A dome-shaped lidar stands on a horizontal aluminium plate, 6 mm thick, on top of a cleanroom robot. It can't sit on the plate directly, because the rubber grommet for its lead stands 2 mm proud there, with a lip of 26 mm diameter. Please design the piece between them.

The sensor has a flat base of 80 mm diameter and three M4 threads, 5.5 mm deep, on a 56 mm circle. The plate has matching 4.5 mm holes. Screws come from below, so none show. The lead drops down the middle.

The sensor weighs 260 g and gives off 6 W, mostly through its base. It is wiped with alcohol. We build 200 a year.

What's wanted is a flat, round spacer that conducts heat, so I turn a ring from 6061 bar. Alcohol does not harm it bare.

Its height follows from the screws. Plate and ring together are 6 + 9 = 15 mm, so a stock M4x20 goes 5 mm into the sensor and can't reach the end of its 5.5 mm thread. Nine millimetres also clears the grommet's lip with plenty in hand.

The 28 mm bore leaves 1 mm round that lip and gives the lead its way down. Outside, the ring is 84 mm, 2 mm more than the sensor all round, so the sensor never overhangs when it shifts within its screws' play. Three plain 4.5 mm holes lie on the 56 mm circle. The edges have 0.5 mm chamfers.

The model, in build123d:

```python
"""Dome seat."""

import math
from collections import namedtuple
from build123d import *

DOME_Y = -250
DOME_BASE_D = 80
DOME_SEAT = 9
DOME_HOLE = 20
PITCH = {2.5: 0.45, 3: 0.5, 4: 0.7, 5: 0.8, 6: 1, 8: 1.25, 10: 1.5, 12: 1.75}
CLEAR = {2.5: 2.9, 3: 3.4, 4: 4.5, 5: 5.5, 6: 6.6, 8: 9, 10: 11}  # ISO 273 medium
HEAD = {2.5: 4.5, 3: 5.5, 4: 7, 5: 8.5, 6: 10, 8: 13, 10: 16}  # ISO 4762
DOWN = (0, 0, -1)
NORTH = (0, 1, 0)
ABOUT_X, ABOUT_Y = Plane((0, 0, 0), NORTH, DOWN), Plane.XY  # for profiles of (radius, length) about those axes
DRILL_POINT = math.tan(math.radians(20))


def polar(r, angle, z=0.0):
    return (r * math.cos(math.radians(angle)), r * math.sin(math.radians(angle)), z)


def bolt_circle(d, count, z, first=0):
    return [polar(d / 2, first + k * 360 / count, z) for k in range(count)]


def corners(points):
    """A closed outline as (point, None) or (point, middle of the arc that leads to it). A third number rounds a corner, or chamfers it if negative."""
    out = []
    for before, here, after in zip(points[-1:] + points[:-1], points, points[1:] + points[:1]):
        p, size = Vector(here[:2]), here[2] if len(here) > 2 else 0
        a, b = (Vector(before[:2]) - p).normalized(), (Vector(after[:2]) - p).normalized()
        half = math.radians(a.get_angle(b)) / 2
        if size > 0:
            run = size / math.tan(half)
            out += [(p + a * run, None), (p + b * run, p + (a + b).normalized() * (size / math.sin(half) - size))]
        else:
            out += [(p - a * size, None), (p - b * size, None)] if size else [(p, None)]
    return out


def outline(points, plane=Plane.XY):
    path = corners(list(points))
    edges = [Edge.make_line(a, b) if mid is None else Edge.make_three_point_arc(a, mid, b) for (a, _), (b, mid) in zip(path[-1:] + path[:-1], path) if (a - b).length > 1e-6]
    return plane * Face(Wire(edges))


def turned(profile, mode=Mode.ADD):
    revolve(outline(profile, Plane.XZ), Axis.Z, mode=mode)


def spun(profile, axis):
    return Solid.revolve(outline(profile, {"x": ABOUT_X, "y": ABOUT_Y, "z": Plane.XZ}[axis]), 360, {"x": Axis.X, "y": Axis.Y, "z": Axis.Z}[axis])


def ring(bore, d, low, high, edge=0):
    return [(bore / 2, low, -edge * bool(bore)), (d / 2, low, -edge), (d / 2, high, -edge), (bore / 2, high, -edge * bool(bore))]


Bore = namedtuple("Bore", "kind at way d depth blind head over", defaults=(False, 0, 0))


def plain(at, way, d, depth):
    return Bore("plain", Vector(at), Vector(way), d, depth)


def core_drill(hole):
    """Diameter and full depth of the drill that goes first."""
    if hole.kind == "tapped":
        return round((hole.d - PITCH[hole.d]) * 20 + 0.4) / 20, hole.depth + (1.5 * PITCH[hole.d] + 0.2) * hole.blind
    if "reamed" in hole.kind:
        return hole.d - 0.2, hole.depth + (hole.blind and hole.kind == "reamed")
    return (hole.d if hole.kind in ("plain", "sunk") else CLEAR[hole.d]), hole.depth


def hole_solid(hole):
    core, depth = core_drill(hole)
    if hole.kind == "counterbored":
        steps = [(HEAD[hole.d] / 2 + 0.5, 0), (HEAD[hole.d] / 2 + 0.5, hole.head), (core / 2, hole.head), (core / 2, depth)]
    elif hole.kind == "countersunk":
        steps = [(1.12 * hole.d + 0.1, 0), (core / 2, 1.12 * hole.d + 0.1 - core / 2), (core / 2, depth)]
    else:
        steps = [(hole.d / 2, 0), (hole.d / 2, hole.depth), *([(core / 2, hole.depth), (core / 2, depth)] if depth > hole.depth else [])]
    return Plane(hole.at, z_dir=hole.way) * spun([(0, 0), *steps, (0, depth + hole.blind * core / 2 * DRILL_POINT)], "z")


def drill(holes):
    add([hole_solid(hole) for hole in holes], mode=Mode.SUBTRACT)


DOME_SCREWS = [(x, DOME_Y + y) for x, y, _ in bolt_circle(56, 3, 0, 90)]
DOME_SEAT_PROFILE = ring(DOME_HOLE + 8, DOME_BASE_D + 4, 0, DOME_SEAT, 0.5)
DOME_SEAT_HOLES = [plain((x, y - DOME_Y, DOME_SEAT), DOWN, CLEAR[4], DOME_SEAT) for x, y in DOME_SCREWS]
profile = DOME_SEAT_PROFILE
holes = DOME_SEAT_HOLES

with BuildPart() as part:
    turned(profile)
    if holes:
        drill(holes)

result = part.part
```
